A robot's wrist tilts about two trunnions. This one also drives the tilt: it joins a bevel gear ring to the tilting housing.

Heights are from its seat in that housing, outward:
- Seat: 35 mm diameter, 3 mm deep, with six M6 threads 11 mm deep on a 21 mm circle.
- Lip seal of 35 mm bore from 3.5 to 7.5 mm.
- Angular-contact bearing of 35 mm bore from 8 to 15 mm, then 0.5 mm of shims, which need a shoulder.
- Gear ring: face at 29 mm, 35 mm bore, 4 mm web, ten holes for M4 on a 43 mm circle.
- The mating pinion's teeth come within 26.2 mm of the axis.
- A cover's 17 mm stub reaches in to 27 mm.

Peak torque is 80 N m, both ways, in oil. 1,000 a year.

The torque enters at the gear ring and leaves through six M6 screws on a small circle. In class 12.9, with 15 kN each and 0.12 friction, they hold 6 × 15,000 × 0.12 × 10.5 mm = 113 N m, against 80. Class 8.8, with about 10 kN each, would hold only 76 N m. That calls for full preload, so I choose tempered 42CrMo4.

The screws go in from outside, down a 31.5 mm bore. Its floor is at 20.5 mm, so the 6 mm heads end 0.5 mm short of the cover's stub.

Seal and bearing run on one ground 35 mm length, up to a 38 mm shoulder at 15.5 mm. In a plain corner the grinding wheel would leave a radius, and the shims would ride on it. So an undercut 0.2 mm deep and 2 mm wide lies before the shoulder. Its own corner radius is 0.2 mm at most, which stays below the shims' bore. The bearing still sits on 5.5 of its 7 mm. The gear ring's flange is 51 mm across, which clears the pinion by 0.7 mm. It is 7 mm thick, and the M4 threads run out behind it, beside the 38 mm neck. A 35 mm spigot centres the ring.

All seats are round and share one axis, so the piece is turned, drilled and ground.

The part in build123d (millimetres):

```python
"""Drive trunnion."""

import math
from dataclasses import dataclass
from build123d import *

X, Y, Z = Vector(1, 0, 0), Vector(0, 1, 0), Vector(0, 0, 1)
LEAD_IN = 0.5
SLIP = 0.03
PITCH = {2.5: 0.45, 3: 0.5, 4: 0.7, 5: 0.8, 6: 1, 8: 1.25, 10: 1.5, 12: 1.75, 16: 2, 20: 2.5}
CLEAR = {2.5: 2.9, 3: 3.4, 4: 4.5, 5: 5.5, 6: 6.6, 8: 9, 10: 11, 12: 13.5, 16: 18.5, 20: 24}
COUNTERBORE = {3: 5.8, 4: 8, 5: 10, 6: 11, 8: 15, 10: 18, 12: 20}
DRILL_POINT = 140
TILT_HALF = 31.5
TRUNNION_CIRCLE = 21
RING_CIRCLE = 43
RING_SCREWS = 10
RING_Y = (57.5, 61.5, 65.5)


@dataclass(frozen=True)
class Teeth:
    module: float
    count: int
    shift: float
    start: float
    end: float
    backlash: float = 0.04  # comes off this gear's teeth; a mesh has that of both its gears

    @property
    def tip(self):
        return self.module * (self.count + 2 + 2 * self.shift)

    @property
    def root(self):
        return self.tip - 4.5 * self.module

    def centres(self, mate):
        return self.module * (self.count + mate.count) / 2


@dataclass(frozen=True)
class Round:
    """A turned piece along z from 0: steps of (diameter, z where it ends), outside and inside."""
    outside: tuple
    inside: tuple = ()
    teeth: Teeth = None
    slit: float = 0  # how deep its first end is slit, as a clamp hub
    screw: tuple = ()  # diameter and length of the two screws across the slit
    fillet: float = 0  # radius in which the neck before its teeth leaves the shoulder
    edge: float = LEAD_IN

    @property
    def long(self):
        return self.outside[-1][1]


SLIT_W = 1
# The 34.6 step is the grinding wheel's undercut before the shims' shoulder; its corner radius is 0.2 at most.
DRIVE_TRUNNION = Round(((35 - SLIP, 3), (35, 13.5), (34.6, 15.5), (38, 22), (51, 29), (35 - SLIP, 33)), ((0, 20.5), (31.5, 33)))


def sin(degrees):
    return math.sin(math.radians(degrees))


def cos(degrees):
    return math.cos(math.radians(degrees))


def tan(degrees):
    return math.tan(math.radians(degrees))


def polar(r, degrees, centre=(0, 0)):
    return centre[0] + r * cos(degrees), centre[1] + r * sin(degrees)


def plane(at, out):
    return Plane(Vector(at), x_dir=Y if abs(out.X) > 0.5 else X, z_dir=out)


def facing(at, out, turn=0):
    return Location(plane(at, out)) * Rot(0, 0, turn)


def lift(axis, level, u, v):
    """The point u, v of a sketch square to the axis: y, z across "x"; x, z across "y"; x, y across "z"."""
    return Vector({"x": (level, u, v), "y": (u, level, v), "z": (u, v, level)}[axis])


def ring(at, out, d, count, start=0):
    return [plane(at, out).from_local_coords(polar(d / 2, start + 360 * k / count)) for k in range(count)]


def four(size, centre=(0, 0)):
    return [(centre[0] + i * size[0] / 2, centre[1] + j * size[1] / 2) for i, j in ((-1, -1), (1, -1), (1, 1), (-1, 1))]


def outline(corners, axis="z", level=0):
    """A face through corners (u, v) or (u, v, radius)."""
    points, bends = [lift(axis, level, *c[:2]) for c in corners], []
    for k, (p, corner) in enumerate(zip(points, corners)):
        r = corner[2] if len(corner) > 2 else 0
        back, on = (points[k - 1] - p).normalized(), (points[(k + 1) % len(points)] - p).normalized()
        half = back.get_angle(on) / 2
        bends.append([p + back * (r / tan(half)), p + (back + on).normalized() * (r / sin(half) - r), p + on * (r / tan(half))] if r else [p])
    edges = []
    for bend, following in zip(bends, bends[1:] + bends[:1]):
        edges += [Edge.make_three_point_arc(*bend)] if len(bend) > 1 else []
        edges.append(Edge.make_line(bend[-1], following[0]))
    return Face(Wire(edges))


def prism(corners, axis, start, end):
    return Solid.extrude(outline(corners, axis, start), lift(axis, end - start, 0, 0))


def spun(corners, at=(0, 0, 0), out=Z):
    """A half section of (radius, height, corner radius) turned about out."""
    return Solid.revolve(outline(corners, "y"), 360, Axis.Z).moved(facing(at, out))


@dataclass
class Holes:
    """Holes from spots on a face that looks toward out. kind: drill, flat, ream, tap (d and deep are the thread's) or sink (d at the face)."""
    spots: list
    out: Vector
    d: float
    deep: float
    kind: str = "drill"
    fine: float = 0
    point: float = DRILL_POINT

    @property
    def pitch(self):
        return self.fine or PITCH[self.d]

    @property
    def drilled(self):
        """Diameter and full depth of the drilled hole."""
        if self.kind == "tap":
            return round(self.d - self.pitch, 1), self.deep + 3 * self.pitch
        return (self.d - 0.2, self.deep + 1) if self.kind == "ream" else (self.d, self.deep)

    def solids(self):
        d, deep = self.drilled
        point = 0 if self.kind == "flat" else d / 2 / tan(self.point / 2)
        steps = [(self.d / 2, -self.deep), (d / 2, -self.deep)] if d < self.d else []
        half = [(0, -self.d / 2)] if self.kind == "sink" else [*steps, (d / 2, -deep), (0, -deep - point)]
        return [spun([(0, 0.5), (self.d / 2, 0.5), (self.d / 2, 0), *half], p, self.out) for p in self.spots]

    def places(self, above=0):
        """Where the screws of these holes stand."""
        return [facing(Vector(p) + self.out * above, self.out) for p in self.spots]


def take(*solids):
    add(list(solids), mode=Mode.SUBTRACT)


def machine(cuts):
    for cut in cuts.values():
        take(*cut.solids())


def stepped(steps, sign, edge, sharp=None):
    """The (radius, z) line of a row of steps, with a lead-in at each edge but those of the diameter `sharp`; sign is 1 outside and -1 inside."""
    line, start = [], 0
    for k, (d, end) in enumerate(steps):
        for z, way, other in ((start, 1, k - 1), (end, -1, k + 1)):
            stands = sign * (d - steps[other][0]) / 2 if 0 <= other < len(steps) else math.inf
            broken = d not in (0, sharp) and stands > 2 * edge and end - start > 2 * edge
            line += [(d / 2 - sign * edge, z), (d / 2, z + way * edge)][::way] if broken else [(d / 2, z)]
        start = end
    return line


def tooth_half_angle(t, r):
    """Half the angle that an involute tooth of 20 degrees takes up at radius r."""
    base = t.module * t.count / 2 * cos(20)
    lean = math.acos(min(1, base / r))
    return math.degrees((math.pi / 2 + 2 * t.shift * tan(20) - t.backlash / t.module) / t.count + tan(20) - math.radians(20) - math.tan(lean) + lean)


def toothed_rim(t):
    """The teeth on a thin rim; one tooth stands on +x."""
    radii = [t.root / 2 + (t.tip - t.root) * k / 12 for k in range(7)]
    flank = Edge.make_spline if t.count < 40 else lambda points: Edge.make_three_point_arc(*points[::3])
    flanks = []
    for k in range(t.count):
        for side in (-1, 1):
            flanks.append([Vector(*polar(r, 360 * k / t.count + side * tooth_half_angle(t, r)), t.start) for r in radii[::-side]])
    edges = [e for a, b in zip(flanks, flanks[1:] + flanks[:1]) for e in (flank(a), Edge.make_line(a[-1], b[0]))]
    return Solid.extrude(Face(Wire(edges), [Wire.make_circle(t.root / 2 - 2, Plane.XY.offset(t.start))]), Z * (t.end - t.start))


def keyway_top(key):
    return key.shaft / 2 + key.wide - key.sunk + 0.3


def hub_cuts(piece):
    """The two screws of a clamp hub pass the bore, one on each side."""
    (d, long), (_, start), (across, end) = piece.screw, *piece.outside[:2]
    seat = (long - SLIT_W) / 2

    def spots(x):
        return [(x, side * (piece.inside[0][0] / 2 + d), (start + end) / 2) for side in (-1, 1)]

    return {"counterbores": Holes(spots(across / 2), X, COUNTERBORE[d], across / 2 - seat, "flat"),
            "clamp screws": Holes(spots(seat), X, CLEAR[d], seat, "flat"),
            "clamp threads": Holes(spots(0), X, d, long - seat + 1.5 * PITCH[d], "tap")}


DRIVE_TRUNNION_Y = TILT_HALF - 3


def ring_screws(hub_y):
    """The threads for the gear ring, in a hub that begins at hub_y; hub_y and RING_Y are measured from the wrist's centre."""
    return Holes(ring(Z * (RING_Y[0] - hub_y), Z, RING_CIRCLE, RING_SCREWS), Z, 4, 8.5, "tap")


DRIVE_TRUNNION_CUTS = {"screws": Holes(ring(Z * DRIVE_TRUNNION.inside[0][1], Z, TRUNNION_CIRCLE, 6, 30), Z, CLEAR[6], 21.5), "wheel screws": ring_screws(DRIVE_TRUNNION_Y)}


def point(place, *at):
    return list((place * Pos(*(at or (0, 0, 0)))).position)


piece = DRIVE_TRUNNION
cuts = DRIVE_TRUNNION_CUTS
key = None

with BuildPart() as part:
    inner = stepped(piece.inside, -1, piece.edge) if piece.inside else [(0, 0), (0, piece.long)]
    outside = [(piece.teeth.root - 1.5 if piece.teeth and end == piece.teeth.end else d, end) for d, end in piece.outside]
    neck = [(d / 2, start) for (before, start), (d, end) in zip(outside, outside[1:]) if piece.fillet and end == piece.teeth.start]
    revolve(outline([(*p, piece.fillet * (p in neck)) for p in stepped(outside, 1, piece.edge)] + inner[::-1], "y"), Axis.Z)
    if key:
        take(prism(four((keyway_top(key), key.wide), (keyway_top(key) / 2, 0)), "z", 0, piece.long))
    if piece.slit:
        take(prism(four((SLIT_W, piece.outside[1][0] + 2)), "z", 0, piece.slit))
        machine(hub_cuts(piece))
    machine(cuts or {})
    if piece.teeth:
        add(toothed_rim(piece.teeth))

result = part.part
```
